A levelling cylinder's eye, 46 mm wide, sits on a 35 mm pin midway between two steel cheeks whose inner faces are 180 mm apart. One of these parts on each side keeps the eye central with 0.5 mm of play, and supports the pin close to the eye, which pushes with up to 69 kN and pulls with up to 52 kN. The joint works outdoors, the pin must slide out for service, and 12 are needed a year.

Spanning the cheeks on its own, the pin would bend at over 700 MPa under 69 kN at mid-span. The spacer therefore has to carry load as well as fill the gap.

I make it a thick sleeve welded to its cheek, so that it stands out as a stub and holds the pin right beside the eye. Its length is (180 − 46) / 2 − 0.5 = 66.5 mm. At 55 mm outside and 35 mm inside its section modulus is 13,700 mm³. Half the push on that length gives 34.5 × 66.5 = 2.3 kN m, or 168 MPa at the weld, without counting the pin's own help.

The cheek can't hold such a stub stiffly, though. It is 12 mm thick and about 110 mm wide beside the stub, so 2.3 kN m would twist it at 2,300,000 / (110 × 12² / 3) = 440 MPa in shear, and S355 yields at about 205 MPa. With only the cheeks to hold the stubs, the cheeks would give and the pin would keep most of its bending. I therefore ask the designer of the wrist's cheeks for a 60 mm square bar of S355 that joins the two spacers, a piece of its own, 180 mm long to fit between the cheeks. It is welded along both spacers and to the cheeks, on the side away from the cylinder at the middle of its swing. There it reaches 27.5 + 60 = 87.5 mm from the pin's axis and the cheeks only about 45 mm, so they have to be widened to back its ends. A notch 15 mm deep and 50 mm wide clears the eye and its grease nipple. The 45 mm of depth left there takes a push square to the bar at 2,300,000 / (60 × 45² / 6) = 114 MPa, and the bending stays under 200 MPa as the cylinder swings. The spacer suits the bar as a plain round sleeve, but the cylinder mustn't be put to work without the bar.

The spacer is turned from thick-walled S355 tube, which welds to the cheek without preheating. The 60 mm bar is thick enough to need it, to about 100 °C. The bore is reamed after welding, in line with the cheeks' holes, so the pin still slides through. The 0.5 mm chamfers take off the sharp edges and leave nearly the full end face beside the eye.

The model, in CadQuery:

```python
"""Horn spacer."""

import cadquery as cq

CHEEK_T = 12
WRIST_Y = 96
LINK_RAM_EYE = 46
LEVEL_RAM_PIN = 35


def turned(*profile):
    """A piece turned about z from its half section (r, z)."""
    return cq.Workplane("XZ").polyline(profile).close().revolve(360, (0, 0, 0), (0, 1, 0))


def sleeve(outside, inside, length, edge=1):
    """The half section of a chamfered sleeve that stands on z = 0."""
    a, b = inside / 2, outside / 2
    return (a + edge, 0), (b - edge, 0), (b, edge), (b, length - edge), (b - edge, length), (a + edge, length), (a, length - edge), (a, edge)


EYE_SIDE = LINK_RAM_EYE / 2 + 0.5


def make_horn_spacer():
    return turned(*sleeve(55, LEVEL_RAM_PIN, WRIST_Y - CHEEK_T / 2 - EYE_SIDE, 0.5))


result = make_horn_spacer()
```
